An oil-tight case joins a motor to a hollow reducer in a robot's elbow. Datum: back face Z 0, reducer toward +Z, reducer axis at the origin.

- Link casting: flat ring against Z 0, inside a 152 recess.
- Reducer: pilot 126 × 6 with a 2 mm O-ring, flange face at Z 28; eleven M6 on 139, from 45 degrees every 27, passing into the casting; 6 mm dowel at 166.5. M4 threads at 112.5 and 247.5 hold the two together beforehand.
- Turning cable tube: 30 outside, with a 30 × 40 × 7 seal.
- Gear wheel inside: 82 across, Z 11 to 19.
- Motor at X 50: spigot 24 × 4 with a 1.5 mm O-ring; M4 × 12 screws through 6.5 mm ears, 82 circle, at 110, 140, 220 and 250 degrees.
- M8 oil plug; M4 for a cable clamp, radius 31, 199 degrees.
- 660 N m peak passes through. 80 a year.

The case is clamped between reducer and casting, so it mainly has to be flat, true and tight. I turn it from 6061-T6, with rim, pilot and seal seat in one chucking, and drill it from both sides.

The floor is 10 mm thick: 7 for the tube's seal and 3 behind it. That also lets the motor's M4 threads, 6.8 deep with their drill to 8.9, end short of the oil. That drill must be flat-ended, which leaves 1.1 mm of floor; an ordinary point would go 1 mm deeper and leave only 0.1 mm. The gear wheel starts 1 mm above the floor.

The 24 mm bore for the motor goes right through, so the motor comes off from outside with its pinion on. A recess 1.2 deep round it takes the O-ring.

The joint's peak is 660 / 0.0695 = 9.5 kN on the screw circle, or 0.86 kN for each M6. The rim is 13 mm wide there, solid over the full 28 mm. The two M4 heads are sunk 16 mm from the back, so nothing stands out against the casting.

CAD program (FreeCAD, mm):

```python
"""Small gear case."""

import math
import FreeCAD as App
import Part
from FreeCAD import Vector

CORD_RECESS = (2.2, 1.2)
WIDE_SLIP = 0.12
LEAD_IN = 0.5
PITCH = {2.5: 0.45, 3: 0.5, 4: 0.7, 5: 0.8, 6: 1, 8: 1.25, 10: 1.5, 12: 1.75}
CLEAR = {2.5: 2.9, 3: 3.4, 4: 4.5, 5: 5.5, 6: 6.6, 8: 9, 10: 11}
COUNTERBORE = {3: 6.5, 4: 8, 5: 10, 6: 11}

# The motor
spigot = 24
mount = (4, 82, 6.5, 12)  # by its two ears: thread, pitch circle, their thickness, length of the screws
pinion = (1, 20)  # module, teeth
EAR_ANGLE = 125
EAR_SPREAD = 15

# The gear case's back is z = 0 and the output points to +z.
flange_d = 152  # flange of reducer and gear case
body = 126  # reducer body, and its pilot in the gear case
case = 28  # gear case: length
floor = 10  # gear case: back wall
bolts = (6, 139)  # thread, pitch circle
tube = (30, 26)  # outside, bore
seal = (30, 40, 7)  # bore, outside, width
wheel = 80  # teeth
BOLT_ANGLES = range(45, 316, 27)  # they leave room for the motor
DOWEL_ANGLE = 166.5
HARNESS_D = 19
CLAMP_TAB = 10
BRACKET = (15, 20, 30, 5)
BRACKET_FOOT = 13
BRACKET_TURN = 110


def polar(r, angle):
    return r * math.cos(math.radians(angle)), r * math.sin(math.radians(angle))


def circle_of(d, angles):
    """Places on a pitch circle at these angles."""
    return [polar(d / 2, a) for a in angles]


def rod(d, z0, z1, at=(0, 0)):
    return Part.makeCylinder(d / 2, z1 - z0, Vector(at[0], at[1], z0))


def spun(points):
    """The solid of a turned outline (radius, z)."""
    corners = [Vector(r, 0, z) for r, z in points]
    face = Part.Face(Part.makePolygon(corners + corners[:1]))
    return face.revolve(Vector(0, 0, 0), Vector(0, 0, 1), 360)


def broken(points, size=LEAD_IN):
    """A turned outline, counterclockwise and square, with a chamfer on each outside corner."""
    out = []
    for a, b, c in zip(points[-1:] + points[:-1], points, points[1:] + points[:1]):
        corner = Vector(b[0], b[1], 0)
        u, v = Vector(a[0], a[1], 0) - corner, Vector(c[0], c[1], 0) - corner
        if v.cross(u).z > 0:
            for w in (u, v):
                p = corner + w * (size / w.Length)
                out.append((p.x, p.y))
        else:
            out.append(b)
    return out


def tapped(at, d, deep):
    """A blind tapped hole from the back, and the drill's hole beyond the thread."""
    return [rod(d, -1, deep, at), rod(d - PITCH[d], -1, deep + 3 * PITCH[d], at)]


module, teeth = pinion
centre_distance = module * (teeth + wheel) / 2

seal_floor, r, pilot = floor - seal[2], (flange_d - WIDE_SLIP) / 2, (body + WIDE_SLIP) / 2
outline = broken([(tube[0] / 2 + 1.5, 0), (r, 0), (r, case), (pilot, case), (pilot, floor),
                  (seal[1] / 2, floor), (seal[1] / 2, seal_floor), (tube[0] / 2 + 1.5, seal_floor)])

# A bore for the motor's spigot, with the recess for its O-ring
wide, recess = CORD_RECESS
seat = (centre_distance, 0)
cuts = [rod(spigot + 2 * wide, -1, recess, seat),
        rod(spigot, -1, floor + 0.5, seat),
        Part.makeCone(spigot / 2 + LEAD_IN, spigot / 2, LEAD_IN, Vector(centre_distance, 0, recess))]

thread, pitch_circle, thick, length = mount
ear_angles = [side * EAR_ANGLE + spread for side in (1, -1) for spread in (-EAR_SPREAD, EAR_SPREAD)]
for x, y in circle_of(pitch_circle, ear_angles):
    cuts += tapped((centre_distance + x, y), thread, length - thick + 1.3)

cuts += [rod(CLEAR[bolts[0]], -1, case + 1, p) for p in circle_of(bolts[1], BOLT_ANGLES)]
cuts.append(rod(6, -1, case + 1, polar(bolts[1] / 2, DOWEL_ANGLE)))

KEEPER_ANGLES = (112.5, 247.5)
for p in circle_of(bolts[1], KEEPER_ANGLES):
    cuts += [rod(COUNTERBORE[4], -1, case - 12, p), rod(CLEAR[4], -1, case + 1, p)]

oil_plug = (-body / 2 + 14, 0)
cuts.append(rod(8, -1, floor + 1, oil_plug))

# Where the harness bracket's screw stands, as seen on the back
bracket_screw = App.Rotation(Vector(0, 0, 1), BRACKET_TURN).multVec(
    Vector(HARNESS_D / 2 + CLAMP_TAB, HARNESS_D / 2 + 1.5 + BRACKET_FOOT, 0))
cuts += tapped((bracket_screw.x, -bracket_screw.y), 4, 6.3)

piece = spun(outline)
for tool in cuts:
    piece = piece.cut(tool)

result = piece
Part.show(result)
```
